Two 40 mm tubes with 38.8 mm bores, the left and right side spars of a drone, point at each other across its centre with their ends 26.4 mm apart, and this part makes them one beam. With both side rotors at full thrust it carries 47 N m, which puts its underside in tension. The arms' leads come in through the tubes and must leave downward here, with a 15.8 x 8.2 mm plug on them and a rubber edging 0.8 mm thick round the way out; batteries stand 27 mm from the axis on either side, each with a lifting strap 1.2 mm thick round its middle, the joint is bonded from below after the tubes are in, and the shop makes 60 a year.

A sleeve over the tubes keeps their bores free for the leads, so I turn one from 6061-T6, 74 mm long and 42.4 mm across. That leaves 4.6 mm to each battery's strap.

Each end takes almost 24 mm of tube in a 40.4 mm bore, with 0.2 mm for epoxy. A 2 mm port below lets the epoxy in, and one opposite shows when it has come round. That is 63 mm away, and the lap's ends are only 12 mm away, so left open they would let the epoxy run out first. Each tube therefore goes in against a bead of thickened epoxy on the step at the lap's inner end, each mouth gets a fillet of the same, and both set before the injection.

The middle 26 mm is bored only to 37.4 mm. This leaves steps that stop the tubes, and a 2.5 mm wall where the leads go out. Their hole is 20 mm, so with its edging the plug's 17.8 mm diagonal passes. It lies on the tension side, but the thick wall keeps the nominal stress there near 27 MPa.

The highest plain stress is at the root of the laps, where the wall is 1 mm: 47 N m over 1,315 mm³ gives 36 MPa, far below yield.

The part in CadQuery (millimetres):

```python
"""Spar joiner. Its +X side looks down. Each lap has a port there, and one opposite where the epoxy shows."""

import cadquery as cq

GLUE = 0.2  # bond line
LEAD_IN = 0.4
SPAR_D = 40
GROMMET_HOLE = 20
JOINER_D, JOINER_BORE, JOINER_GAP, JOINER_LAP = 42.4, 37.4, 26, 24
SEAT_BORE, JOINER_END = SPAR_D + 2 * GLUE, JOINER_GAP / 2 + JOINER_LAP
JOINER_OUTSIDE = ((JOINER_D, -JOINER_END), (JOINER_D, JOINER_END))
JOINER_MOUTH = ((JOINER_BORE, JOINER_GAP / 2), (SEAT_BORE, JOINER_GAP / 2), (SEAT_BORE, JOINER_END - LEAD_IN), (SEAT_BORE + 2 * LEAD_IN, JOINER_END))
JOINER_INSIDE = (*((d, -z) for d, z in JOINER_MOUTH[::-1]), *JOINER_MOUTH)
PORT_D = 2


def section(outside, inside):
    """Half of a turned piece's section, from its lists of (diameter, z)."""
    return cq.Workplane("XZ").polyline([(d / 2, z) for d, z in (*outside, *inside[::-1])]).close()


grommet_hole = cq.Workplane("YZ").circle(GROMMET_HOLE / 2).extrude(JOINER_D)
ports = (
    cq.Workplane("YZ")
    .rarray(1, JOINER_GAP + JOINER_LAP, 1, 2)
    .circle(PORT_D / 2)
    .extrude(JOINER_D, both=True)
)

joiner = (
    section(JOINER_OUTSIDE, JOINER_INSIDE)
    .revolve(360, (0, 0, 0), (0, 1, 0))
    .cut(grommet_hole)
    .cut(ports)
)

result = joiner
```
